- Covers a rover's computer and carries equipment on top.
- Datum: front edge on the deck, at the centreline; x rearward, z up.
- Deck cleats with M2.5 threads at z = 9: front faces at x = 1.5, y = ±70; rear faces at x = 227.5, y = ±50.
- The computer fills x = 80 to 220, y = -93 to 77. Its card, at y = -71 to -93, reaches z = 65.
- A camera mast folds down over the front, to a plane 42 mm high at x = 0 that rises 30 degrees rearward.
- Clear side panels close both ends at y = ±103, on frames fixed inside.
- On top: a rear-facing camera, 0.34 kg, on two M4 screws at x = 97, y = ±12; a 0.07 kg transmitter on two M3 screws at x = 178, y = 52 and 76; the mast's limit switch, on an M3 screw at x = 98, y = -51; and a tab on two M2.5 screws at x = 186, y = -85 and -65. Leads pass inside.
- A 40 mm fan, holes on 32 mm, must blow out 25 W of heat. Air comes in through eight slots in the deck, under the computer.
- Dry, dusty weather; one a year.

The mast sets the front and the card sets the height. A 39 mm front wall leads into a slope of about 30 degrees that stays some 2.5 mm under the folded mast. The roof is at 70 mm, and its underside clears the card by nearly 4 mm.

One strip of 1.5 mm 5052 makes all five faces with four bends. This alloy folds well, and a single hood needs only a laser and a brake. The first bend has a 12 mm radius and is pressed with a round-nosed punch; the others have 3 mm. The sides stay open for the windows.

The rear wall slopes too, and is long enough for the fan. Six slots, 4 mm wide, are cut straight into it as a grille, so no separate guard is needed. A 20 mm hole in the roof takes a grommet for the leads. Where 1.5 mm is too thin for a thread, the hole is sized for a clinch nut.

The part in CadQuery (millimetres):

```python
"""Hood, drawn in the rover's coordinates: the brief's datum lies at (2, 0, 218)."""

import math
import cadquery as cq

DECK_Z = 218
SHEET = 1.5
CLINCH = {2.5: (4.2, 6.3, 1.5), 3: (4.2, 6.3, 1.5), 4: (5.4, 7.9, 2), 5: (6.4, 8.7, 2)}  # self-clinching nuts: hole, body and height
HOOD = [(2, DECK_Z), (2, 257), (55, 288), (198, 288), (231, 234), (231, DECK_Z)]
HOOD_Y = 103
HOOD_NOSE_R = 12
HOOD_Z = HOOD[2][1]
HOOD_SCREWS = [(0, 9), (1, 18), (1, 48), (2, 75), (3, 32)]  # face, and way along it
HOOD_SCREW_Y = 95
CLEAT_HOLE = 9
CLEAT_Y = (70, 50)
TAB_X = 197
TAB_Y = -80
TAB_SCREWS = [(-9, -5), (-9, 15)]
ZOOM_X = (-259, 168)
ZOOM_SCREWS = [(69, -12), (69, 12)]
SWITCH_AT = [(-93, -52, DECK_Z), (100, -68, HOOD_Z)]
SWITCH_FOOT = 17
SENDER_AT = (180, 64)
SENDER_SCREWS = (-12, 12)
HOOD_GROMMET = (72, 8)
GROMMET_HOLE = 20
FAN_PITCH = 32
FAN_BORE = 37.4
FAN_AT = 30


def block(profile, extra_r):
    """The profile across the hood's width, its bends rounded."""
    body = profile.extrude(HOOD_Y, both=True)
    for (x, z), r in zip(HOOD[1:-1], HOOD_RADII):
        body = body.edges("|Y").edges(cq.selectors.NearestToPointSelector((x, 0, z))).fillet(r + extra_r)
    return body


def sheet_holes(plane, points, d):
    return cq.Workplane(plane).pushPoints(points).circle(d / 2).extrude(SHEET)


def mirrored(points):
    return [(x, side * y) for x, y in points for side in (-1, 1)]


HOOD_WAYS = [cq.Vector(b[0] - a[0], 0, b[1] - a[1]).normalized() for a, b in zip(HOOD, HOOD[1:])]
HOOD_FACES = [
    cq.Plane(origin=(corner[0], 0, corner[1]), xDir=way, normal=cq.Vector(0, 1, 0).cross(way))
    for corner, way in zip(HOOD, HOOD_WAYS)
]  # x along the profile, z inward
HOOD_RADII = [HOOD_NOSE_R, 3, 3, 3]
HOOD_THREADS = [(SWITCH_AT[1][0], SWITCH_AT[1][1] + SWITCH_FOOT, 3), *[(TAB_X + x, TAB_Y + y, 2.5) for x, y in TAB_SCREWS]]

# the bent sheet, open below and at both sides
below = DECK_Z - 10
inside = [(HOOD[0][0], below), *HOOD[1:-1], (HOOD[-1][0], below)]
hood = block(cq.Workplane("XZ").polyline(HOOD).close(), SHEET)
hood = hood.cut(block(cq.Workplane("XZ").polyline(inside).close().offset2D(-SHEET), 0))

for face, along in HOOD_SCREWS:
    hood = hood.cut(sheet_holes(HOOD_FACES[face], mirrored([(along, HOOD_SCREW_Y)]), 2.9))

# cleat screws, front and back
hood = hood.cut(sheet_holes(HOOD_FACES[0], mirrored([(CLEAT_HOLE, CLEAT_Y[0])]), 2.9))
hood = hood.cut(sheet_holes(HOOD_FACES[4], mirrored([(HOOD[4][1] - DECK_Z - CLEAT_HOLE, CLEAT_Y[1])]), 2.9))

roof = cq.Plane(origin=(0, 0, HOOD_Z - SHEET), xDir=(1, 0, 0), normal=(0, 0, 1))
hood = hood.cut(sheet_holes(roof, [HOOD_GROMMET], GROMMET_HOLE))
hood = hood.cut(sheet_holes(roof, [(ZOOM_X[1] - x, -y) for x, y in ZOOM_SCREWS], 4.5))
hood = hood.cut(sheet_holes(roof, [(SENDER_AT[0], SENDER_AT[1] + y) for y in SENDER_SCREWS], 3.4))
for x, y, d in HOOD_THREADS:
    hood = hood.cut(sheet_holes(roof, [(x, y)], CLINCH[d][0]))

fan = cq.Workplane(HOOD_FACES[3]).center(FAN_AT, 0)
hood = hood.cut(fan.rarray(FAN_PITCH, FAN_PITCH, 2, 2).circle(3.4 / 2).extrude(SHEET))
for y in range(-15, 16, 6):
    half = round(math.sqrt((FAN_BORE / 2) ** 2 - y * y))
    slot = cq.Workplane(HOOD_FACES[3]).pushPoints([(FAN_AT, y)]).slot2D(2 * half, 4).extrude(SHEET)
    hood = hood.cut(slot)  # the fan's grille

result = hood
```
